An encoder lead, 5 mm across, comes out of a motor cover and has to turn flat along its top. We need the small cap that covers the turn and presses a rubber boot down round it, to IP67.

Datum: the middle of the cap's seat, y pointing back along the lead. The lead's axis runs 3.4 mm above the seat and leaves toward -y. Under the cap is a wire slot, 3.4 x 6.6 mm, centred at y -0.9. The boot will be made to your inside with 0.3 mm of squeeze; leave at least 1.2 mm of rubber round the lead.

Two thread-forming screws, 2.2 x 8 with heads 4 mm across and 1.6 high, stand at (6.8, -2) and (-6.8, 2). Their holes in the cover are 5.3 mm deep. Height is limited to 10 mm. 100,000 a year.

A vault with two ears, moulded in glass-filled PBT.

The inside is an arch of 3.8 mm radius about the lead, which leaves 1.3 mm of rubber over it and beside it. A 1.4 mm wall makes the outside 5.2 mm in radius and the cap 8.9 mm high, within the 10 mm allowed; beside the screw heads, their pockets thin the wall to 0.83 mm.

Under the lead the given height would leave only 3.4 - 2.5 = 0.9 mm of rubber, 0.3 mm less than asked. The cap is therefore built with the lead's axis 3.7 mm above the seat, which leaves 3.7 - 2.5 = 1.2 mm. This departs from the 3.4 mm given for the axis; the datum stays on the seat. The boot's designer is asked to raise both the boot's arch and its bore for the lead by the same 0.3 mm. With the bore alone raised, the boot's top would stay at 3.4 + 3.8 + 0.3 = 7.5 mm, just level with the cap's inside, and lose its squeeze there. The cap is 11 mm long, so the boot's sole covers the slot with a margin at both ends.

The mouth is open at the front as well as below, which would normally need a slide. Instead the core runs on out of the mouth, and the cavity shuts against its sides. Those must lean for that, so the inner walls open downward by 3 degrees.

The ears are 5.2 mm high, and the screw heads sit in pockets at 3.4 mm. The heads are then just below the surface, and 4.6 mm of screw goes into the 5.3 mm holes. A web joins the front ear to the mouth.

The part in CadQuery (millimetres):

```python
"""Outlet cap. A vault with two ears that turns the encoder lead forward."""

import math
import cadquery as cq

CLEARANCE = {2: 2.4, 3: 3.4}
OUTLET_R = 5.2
OUTLET_HEIGHT = 3.7  # of the lead's axis: leaves 1.2 of rubber under the lead
OUTLET_L = 11
OUTLET_WALL = 1.4
OUTLET_EAR_AT, OUTLET_EAR_D, OUTLET_EAR_H, OUTLET_SCREW_AT = (6.8, -2), 6, 5.2, 3.4
SHUT_OFF = 3  # the vault's inner sides lean so far, for the mould shuts along them at the mouth


def polar(radius, angle):
    return radius * math.cos(math.radians(angle)), radius * math.sin(math.radians(angle))


def turned(point, angle):
    """A point of the plane, turned about the origin."""
    c, s = polar(1, angle)
    return point[0] * c - point[1] * s, point[0] * s + point[1] * c


def slope(length, angle):
    return length * math.tan(math.radians(angle))


OUTLET_EARS = [turned(OUTLET_EAR_AT, a) for a in (180, 0)]


def arch(radius, lean=1):
    """The outlet's section: round above the lead's axis, with sides that lean out down to the cover."""
    x, rise = polar(radius, lean)
    y = OUTLET_HEIGHT + rise
    foot = x + slope(y, lean)
    return (
        cq.Workplane("XZ", origin=(0, -OUTLET_L / 2, 0))
        .moveTo(-x, y)
        .lineTo(-foot, 0)
        .lineTo(foot, 0)
        .lineTo(x, y)
        .threePointArc((0, OUTLET_HEIGHT + radius), (-x, y))
        .close()
    )


def outlet_vault(radius, back, lean=1):
    """The arch from the outlet's mouth to a drafted end at y = back."""
    side = (
        cq.Workplane("YZ")
        .polyline([(-OUTLET_L, -1), (back + slope(1, 1), -1), (back - slope(10, 1), 10), (-OUTLET_L, 10)])
        .close()
        .extrude(10, both=True)
    )
    return arch(radius, lean).extrude(-(OUTLET_L + 1)).intersect(side)


cap = outlet_vault(OUTLET_R, OUTLET_L / 2).faces(">Y").edges("not <Z").fillet(1.2)

# draft of the mouth
mouth = (
    cq.Workplane("YZ")
    .polyline([
        (-OUTLET_L / 2 - slope(1, 1), -1),
        (-OUTLET_L / 2 + slope(10, 1), 10),
        (-OUTLET_L, 10),
        (-OUTLET_L, -1),
    ])
    .close()
    .extrude(10, both=True)
)
cap = cap.cut(mouth)

# ears, drafted from their common outline
web = (
    cq.Workplane("XY")
    .polyline([
        (0, 0),
        (OUTLET_R - 1, 0.3 - OUTLET_L / 2),
        (OUTLET_EAR_AT[0] + 1, OUTLET_EAR_AT[1] - OUTLET_EAR_D / 2 + 0.2),
        OUTLET_EAR_AT,
    ])
    .close()
    .extrude(1)
)  # web to the mouth
outline = (
    cq.Workplane("XY")
    .slot2D(
        2 * math.hypot(*OUTLET_EAR_AT) + OUTLET_EAR_D,
        OUTLET_EAR_D,
        math.degrees(math.atan2(OUTLET_EAR_AT[1], OUTLET_EAR_AT[0])),
    )
    .extrude(1)
    .union(web)
)
ears = outline.faces("<Z").wires().toPending().extrude(OUTLET_EAR_H, combine=False, taper=1)
cap = cap.union(ears)

cap = cap.cut(outlet_vault(OUTLET_R - OUTLET_WALL, OUTLET_L / 2 - OUTLET_WALL, SHUT_OFF))

# screw holes with room for the heads
screw = (
    cq.Workplane("XZ")
    .polyline([
        (0, 0),
        (CLEARANCE[2] / 2 + 0.05, 0),
        (CLEARANCE[2] / 2, OUTLET_SCREW_AT),
        (2.15, OUTLET_SCREW_AT),
        (2.25, OUTLET_SCREW_AT + OUTLET_R),
        (0, OUTLET_SCREW_AT + OUTLET_R),
    ])
    .close()
    .revolve(360, (0, 0, 0), (0, 1, 0))
)
for x, y in OUTLET_EARS:
    cap = cap.cut(screw.translate((x, y, 0)))

result = cap
```
